Make the link between a small motor and the throwing wheel on it. It spins at up to 10,000 rpm, so it must run true, and the wheel must come off with a hexagon key.

Heights are from the wheel's middle plane, positive toward the motor.
- Motor shaft: 3.16 mm, from the motor to +3, with a flat 1.3 mm from the axis up to +13. The motor's boss ends at +14.5.
- Around the shaft, from +13 on, is a hole of 13 mm in the motor's mounting plate.
- The wheel's nylon hub has a 7.96 mm bore from −5.5 to +6 and is pressed on from the far side.

Torque is 0.025 N·m in use and 0.08 N·m at its peak. Each ball presses the wheel sideways with about 28 N. Nothing may stick out to catch a lead. 12,000 a year.

Seat and bore must share one axis at 10,000 rpm, so both are turned in one chucking. Free-cutting brass makes that quick at 12,000 a year, and its threads cut cleanly.

The seat for the hub is 8 mm across and 11 mm long, knurled to bite into the nylon. The peak torque of 0.08 N·m is only 20 N at its surface. The hub stops against a shoulder at +6.

Above the shoulder the arbor is 11 mm across, which leaves 1 mm all round in the plate's hole. It ends at +14, 0.5 mm short of the motor's boss. The wall there is 3.9 mm, enough for an M3 set screw at +11 that bears on the shaft's flat and stays below the surface. Loosening it frees the wheel. A 2.5 mm hole lies opposite the thread.

The 3.175 mm bore holds 11 mm of the motor shaft, more than three diameters, which keeps the wheel square.

The part in CadQuery (millimetres):

```python
"""Arbor."""

import cadquery as cq

ARBOR_D, ARBOR_SEAT, ARBOR_BORE, ARBOR_Z, ARBOR_SET = 11, 8, 3.175, (-5, 6, 14), 11

(end, shoulder, top), r, seat, bore = ARBOR_Z, ARBOR_D / 2, ARBOR_SEAT / 2, ARBOR_BORE / 2

arbor = (
    cq.Workplane("XZ")
    .moveTo(bore, end)
    .lineTo(seat - 0.5, end)
    .lineTo(seat, end + 0.5)
    .lineTo(seat, shoulder - 0.2)
    .tangentArcPoint((0.2, 0.2))
    .lineTo(r, shoulder)
    .lineTo(r, top - 0.4)
    .lineTo(r - 0.4, top)
    .lineTo(bore + 0.3, top)
    .lineTo(bore, top - 0.3)
    .close()
    .revolve(360, (0, 0), (0, 1))
)

front = cq.Workplane("YZ", origin=(0, 0, ARBOR_SET))
arbor = arbor.cut(front.circle(3 / 2).extrude(ARBOR_D))
arbor = arbor.cut(front.circle(2.5 / 2).extrude(-ARBOR_D))

result = arbor
```
